An evaporator's lift needs an upright grip for one hand about x = 10, y = 251, with its rocker switch under the thumb near z = 262 (x right, y forward from the unit's back, z up from the bench, lift raised). It meets a flat housing face at y = 138, from x = 4 to 70 and from z = 171 up, with clear holes for M5 screws at (15, 183) and (56, 183) and a 7 mm cable hole at (38, 179); above these a 32 mm knob turns at (33, 215). The switch has a 21 x 15 mm flange, an 18.9 x 12.7 mm body and tabs 20 mm deep, a thin plate on M4 screws closes the underside, the lift sinks 130 mm toward a base 25 mm high, and a user may lean on the grip with 150 N; we need 4,000 a year.

A hand's weight far from the housing, and a cable that must stay hidden, call for a stiff hollow arm. Die-cast A380 gives arm and grip in one piece with 2.5 mm walls. The hollow is open below, so the core draws out downward and the cable can be laid in before the plate closes it.

The arm is 65 mm wide at the housing and narrows toward the grip, as the bending moment does. Just past the root its section modulus is about 576 mm³: 150 x 107 / 576 = 28 MPa, low for the alloy, which yields at about 160 MPa. Open below, the section has a torsion constant of only 98 x 2.5³ / 3 = 510 mm⁴, but the arm slants to the left as it narrows, and its middle line passes 2 mm from the grip's centre. The load therefore hardly twists it: 150 x 2 x 2.5 / 510 = 1.5 MPa of shear.

The root is over 5 mm thick to give the M5 screws thread. They sit 12 mm above the lower edge of the contact face, so each pulls 150 x 113 / (2 x 12) = 706 N.

The arm's top at z = 191 leaves 8 mm below the knob. Its underside at z = 170 stays 15 mm above the base when the lift is down. The grip is 30 x 34 mm, and its top slopes forward by 30° with a 19.4 x 13 mm opening for the switch.

The model, in CadQuery:

```python
"""Handle."""

from math import cos, radians, sin
import cadquery as cq

PITCH = {2.5: 0.45, 3: 0.5, 4: 0.7, 5: 0.8, 6: 1, 8: 1.25}  # ISO metric coarse
UP = (0, 0, 1)
FRONT = (0, 1, 0)
BLOCK_LEFT = 3
BLOCK_RIGHT = 71
BLOCK_BOTTOM = 170
BLOCK_FACE = 138
ROCKER_CUT = (19.4, 13)
ARM_TOP, ARM_ROOT_T, HANDLE_WALL = 191, 6, 2.5
GRIP, GRIP_SIZE, GRIP_TOP, GRIP_SLOPE = (10, 251), (30, 34), 262, 30
HANDLE_SCREWS, HANDLE_LEAD, LEAD_HOLE = [(15, 183), (56, 183)], (38, 179), 7
HANDLE_POSTS, HANDLE_PLATE_T = [(47, 156), (9, 222)], 1.5


def outline(points, radius, inset=0):
    """A polygon, set in by inset, with rounded corners."""
    wire = cq.Wire.makePolygon(points, close=True)
    if inset:
        wire = wire.offset2D(-inset, "intersection")[0]
    return cq.Sketch().face(wire).vertices().fillet(radius)


def rounded_rect(w, d, radius):
    return cq.Sketch().rect(w, d).vertices().fillet(radius)


def hole(at, along, d, depth, tap=None, tap_depth=0):
    """The cutter for a drilled hole, as wide as the thread down to tap_depth."""
    r = d / 2
    mouth = [(r, 0)]
    if tap:
        mouth = [(tap / 2, 0), (tap / 2, tap_depth), (r, tap_depth)]
    cutter = (
        cq.Workplane("XZ")
        .polyline([(0, 0), *mouth, (r, depth), (0, depth + 0.6 * r)])
        .close()
        .revolve(360, (0, 0), (0, 1))
    )
    return cutter.val().moved(cq.Plane(at, None, along).location)


def tapped(at, along, m, length):
    return hole(at, along, round((m - PITCH[m]) * 20) / 20, length + 2 * PITCH[m], tap=m, tap_depth=length)


GRIP_FACE = cq.Plane((*GRIP, GRIP_TOP), (1, 0, 0), (0, sin(radians(GRIP_SLOPE)), cos(radians(GRIP_SLOPE))))
HANDLE_HOLES = [
    *[tapped((x, BLOCK_FACE, z), FRONT, 5, ARM_ROOT_T + 2) for x, z in HANDLE_SCREWS],
    hole((HANDLE_LEAD[0], BLOCK_FACE, HANDLE_LEAD[1]), FRONT, LEAD_HOLE, ARM_ROOT_T + 2),
    *[tapped((*p, BLOCK_BOTTOM + HANDLE_PLATE_T), UP, 4, 10) for p in HANDLE_POSTS],
]


def handle_body(inset):
    (x, y), (w, d) = GRIP, GRIP_SIZE
    root = BLOCK_FACE + (ARM_ROOT_T - 0.8 - inset if inset else -6)
    ends = [cq.Vector(x + w / 2 - 2, y - 6, 0), cq.Vector(x - w / 2 + 1, y - 6, 0)]
    starts = [
        end + (cq.Vector(side, BLOCK_FACE, 0) - end) * ((root - end.y) / (BLOCK_FACE - end.y))
        for side, end in zip((BLOCK_RIGHT - 2.5, BLOCK_LEFT + 0.5), ends)
    ]
    above_grip = cq.Workplane(GRIP_FACE).workplane(offset=-inset).rect(100, 100).extrude(60)
    grip = (
        cq.Workplane("XY", origin=(x, y, BLOCK_BOTTOM))
        .placeSketch(rounded_rect(w - 2 * inset, d - 2 * inset, 5.5 - inset))
        .extrude(GRIP_TOP + d - BLOCK_BOTTOM, taper=1)
        .cut(above_grip)
        .faces(">Z")
        .edges()
        .fillet(1)
    )
    behind_face = cq.Workplane("XZ", origin=(40, BLOCK_FACE, ARM_TOP)).rect(100, 100).extrude(20)
    return (
        cq.Workplane("XY", origin=(0, 0, BLOCK_BOTTOM))
        .placeSketch(outline([*starts[::-1], *ends], 2.5, inset))
        .extrude(ARM_TOP - BLOCK_BOTTOM - inset, taper=2.3)
        .faces(">Z")
        .edges()
        .fillet(1.2)
        .cut(behind_face)
        .union(grip)
    )


def rocker_opening():
    return cq.Workplane(GRIP_FACE).placeSketch(rounded_rect(*ROCKER_CUT, 0.8)).extrude(-HANDLE_WALL)


def handle_casting():
    posts = (
        cq.Workplane("XY", origin=(0, 0, BLOCK_BOTTOM + HANDLE_PLATE_T))
        .pushPoints(HANDLE_POSTS)
        .circle(8 / 2)
        .extrude(ARM_TOP - 1 - BLOCK_BOTTOM - HANDLE_PLATE_T, taper=-1.5)
    )
    return handle_body(0).cut(handle_body(HANDLE_WALL)).cut(rocker_opening()).union(posts)


handle = handle_casting()
for cutter in HANDLE_HOLES:
    handle = handle.cut(cutter)

result = handle
```
